- Design the top of a micro servo's body: it covers the gears, carries their upper bearings and hangs the servo in its frame.
- Datum: joint face z = 0, x from the middle of the 23 × 12 mm footprint.
- Frame: face at z 1.1, opening 23.3 × 12.3, holes on 28.2 × 7 for M2 or M2.5; 36 free lengthwise.
- Output at x −5.8: bearing Ø8 × 2 from z 6.25, sliding in, with 0.1 float before its outer ring stops. A Ø5.01 shaft passes out; the horn starts at z 8.9.
- Flanged bushes Ø2 × 0.9 at x 0.2 and 5.9, flanges seated at z 6.2.
- Wheels: Ø9.56 at x −5.8, up to z 5.85; Ø9.57 at x 0.2, up to 3.7; Ø9.27 at x 5.9, up to 2.45.
- Locating bridge from below: half width 4.98, ends centred at x ±5.8, 1.55 high.
- M1.2 screws at (±10.2, ±4.7) reach z 3.0.
- Load: 25 N sideways at z 10.4.
- 5,000 a year.

The ears carry the horn's force and the seats must stay in line, so this is one piece of 6061-T6, milled from bar.

The gear room is 10 mm wide, which leaves 1 mm side walls and about 0.2 mm round the largest wheels. At its foot it is longer, to clear the wheel at x 5.9 and take the bridge. Higher up it is 0.6 mm shorter, which keeps metal under the large bevel at that end.

A boss of 9.4 puts 0.7 mm of wall round the bearing. The seat is 8.005, so the ring slides, and a relief lets its shoulder touch only the outer ring.

The bush seats are blind, held to H7. The ears are 0.8 thick and 32 over all, with a 0.5 blend into the end walls. Pushed crosswise, 25 N gives about 70 MPa at their roots. Threads run 3.6 deep, past the screws' tips.

The model, in build123d:

```python
"""Upper case. Here z = 0 is the servo's bottom face, so the joint face, the brief's datum, lies at z = 19.7."""

from build123d import *

CASE_L, CASE_W, CASE_H = 23, 12, 27.25
CORNER_R = 1
DECK = 19.7
EDGE_BREAK = 0.1
TOP_BEVEL = 0.4
END_BEVEL = 1.9
OUT_X = -5.8
BOSS_D, BOSS_TOP, BOSS_BEVEL, BOSS_HOLE = 9.4, 28.4, 0.35, 5.3
ROOT_R = 0.2  # blend at the foot of the boss
EAR_SPAN, EAR_TOP, EAR_T, EAR_R, EAR_ROOT_R = 32, 21.6, 0.8, 2, 0.5
EAR_HOLE, EAR_PITCH, NOTCH_W = 2.6, (28.2, 7), 1.9  # mates with a 23.3 x 12.3 frame opening and M2 or M2.5 screws
GEAR_ROOM_R = 5
GEAR_ROOM_END, WHEEL_ROOM_END, WHEEL_ROOF = 5.2, 5.8, 22.5  # the gear room is longer at its foot, round the second wheel
SCREW_D = 1.2
SCREW_P = 0.25
SCREW_PITCH = (20.4, 9.4)
SCREW_THREAD, SCREW_DRILL = 3.6, 4.4  # depths in the upper case
WIDE_LEAD_IN = 0.3
STAGES = [(7, 26, 0.3, 0.06), (8, 30, 0.3, 0.03), (7, 31, 0.3, 0.02), (7, 23, 0.4, 0.02)]
CENTRES = [module * (pinion + wheel) / 2 for pinion, wheel, module, _ in STAGES]
MIDDLE_X = OUT_X + CENTRES[3]  # gears 1 and 3
OUTER_X = MIDDLE_X + CENTRES[2]  # gear 2, on a bridge over the motor's pinion
BEARING_PLAY = 0.005
BUSH_D = 2
BUSH_FLANGE_T = 0.2
UPPER_BUSH_L = 0.9
BUSH_SPARE = 0.05
END_FLOAT = 0.1
PINION_TOP = 25.6  # of gears 2 and 3
GEAR_ROOF = PINION_TOP + END_FLOAT + BUSH_FLANGE_T
UPPER_BEARING = (5, 8, 2, 12)
UPPER_BEARING_Z = 25.95
UPPER_SEAT_TOP = UPPER_BEARING_Z + UPPER_BEARING[2] + END_FLOAT
UPPER_RELIEF_D = 7
UPPER_RELIEF_H = 0.05
UPPER_SEAT_D = UPPER_BEARING[1] + BEARING_PLAY
LOW = (Align.CENTER, Align.CENTER, Align.MIN)
SCREWS = [(i * SCREW_PITCH[0] / 2, j * SCREW_PITCH[1] / 2) for i, j in ((1, 1), (-1, 1), (-1, -1), (1, -1))]


def level(z):
    return Plane.XY.offset(z)


def edges_at(part, z):
    return part.edges().filter_by(lambda e: abs(e.bounding_box().min.Z - z) + abs(e.bounding_box().max.Z - z) < 1e-4)


def rims(part, z, d):
    """The round edges of that diameter at that height."""
    return edges_at(part, z).filter_by(GeomType.CIRCLE).filter_by(lambda e: abs(2 * e.radius - d) < 1e-4)


def footprint():
    with BuildSketch() as sketch:
        RectangleRounded(CASE_L, CASE_W, CORNER_R)
    return sketch.sketch


def room(r, end):
    """A round-ended room, its ends centred on the output axis and on x = end."""
    with BuildSketch() as sketch:
        with Locations(((OUT_X + end) / 2, 0)):
            SlotCenterToCenter(end - OUT_X, 2 * r)
    return sketch.sketch


def ear_outline():
    with BuildSketch() as sketch:
        RectangleRounded(EAR_SPAN, CASE_W, EAR_R)
        with GridLocations(EAR_SPAN, 0, 2, 1):
            SlotCenterToCenter(EAR_SPAN - EAR_PITCH[0], NOTCH_W, mode=Mode.SUBTRACT)
    return sketch.sketch


with BuildPart() as case:
    # gear housing with bevelled top edges
    extrude(level(DECK) * footprint(), CASE_H - DECK)
    chamfer(edges_at(case, CASE_H), TOP_BEVEL)
    chamfer(edges_at(case, DECK), EDGE_BREAK)
    with BuildSketch(Plane.XZ):
        Polygon((CASE_L / 2 - END_BEVEL, CASE_H), (CASE_L / 2, CASE_H - END_BEVEL), (CASE_L / 2, CASE_H), align=None)
    extrude(amount=CASE_W, both=True, mode=Mode.SUBTRACT)
    # ears, blended into the end walls
    with BuildPart() as ears:
        extrude(level(EAR_TOP - EAR_T) * ear_outline(), EAR_T + EAR_ROOT_R)
        with BuildPart(mode=Mode.SUBTRACT) as step:
            with BuildSketch(level(EAR_TOP)):
                Rectangle(2 * EAR_SPAN, EAR_SPAN)
                add(footprint(), mode=Mode.SUBTRACT)
            extrude(amount=EAR_T)
            fillet(step.faces().sort_by(Axis.Z)[0].inner_wires()[0].edges(), EAR_ROOT_R)
        with Locations((0, 0, EAR_TOP)), GridLocations(*EAR_PITCH, 2, 2):
            CounterSinkHole(EAR_HOLE / 2, EAR_HOLE / 2 + EDGE_BREAK, 2 * EAR_T, 90)
    # bearing boss
    with BuildSketch(level(CASE_H)), Locations((OUT_X, 0)):
        Circle(BOSS_D / 2)
    extrude(amount=BOSS_TOP - CASE_H)
    chamfer(edges_at(case, BOSS_TOP), BOSS_BEVEL)
    fillet(rims(case, CASE_H, BOSS_D), ROOT_R)
    # gear room
    extrude(level(DECK) * room(GEAR_ROOM_R, GEAR_ROOM_END), GEAR_ROOF - DECK, mode=Mode.SUBTRACT)
    extrude(level(DECK) * room(GEAR_ROOM_R, WHEEL_ROOM_END), WHEEL_ROOF - DECK, mode=Mode.SUBTRACT)
    chamfer(case.faces().sort_by(Axis.Z)[0].inner_wires()[0].edges(), WIDE_LEAD_IN)
    # the spline's hole with its broken edge
    with Locations((OUT_X, 0, BOSS_TOP)):
        CounterSinkHole(BOSS_HOLE / 2, BOSS_HOLE / 2 + EDGE_BREAK, BOSS_TOP - GEAR_ROOF, 90)
    # bearing seat
    with Locations((OUT_X, 0, GEAR_ROOF)):
        Cylinder(UPPER_SEAT_D / 2, UPPER_SEAT_TOP - GEAR_ROOF, align=LOW, mode=Mode.SUBTRACT)
        Cylinder(UPPER_RELIEF_D / 2, UPPER_SEAT_TOP + UPPER_RELIEF_H - GEAR_ROOF, align=LOW, mode=Mode.SUBTRACT)
    chamfer(rims(case, GEAR_ROOF, UPPER_SEAT_D), WIDE_LEAD_IN)
    # seats of the bushes
    with Locations((MIDDLE_X, 0, GEAR_ROOF), (OUTER_X, 0, GEAR_ROOF)):
        Cylinder(BUSH_D / 2, UPPER_BUSH_L + BUSH_SPARE, align=LOW, mode=Mode.SUBTRACT)
    chamfer(rims(case, GEAR_ROOF, BUSH_D), EDGE_BREAK)
    # blind threads for the case screws
    core = SCREW_D - SCREW_P
    with Locations(level(DECK)), Locations(*SCREWS):
        Cylinder(SCREW_D / 2, SCREW_THREAD, align=LOW, mode=Mode.SUBTRACT)
        Cylinder(core / 2, SCREW_DRILL, align=LOW, mode=Mode.SUBTRACT)

result = case.part
```
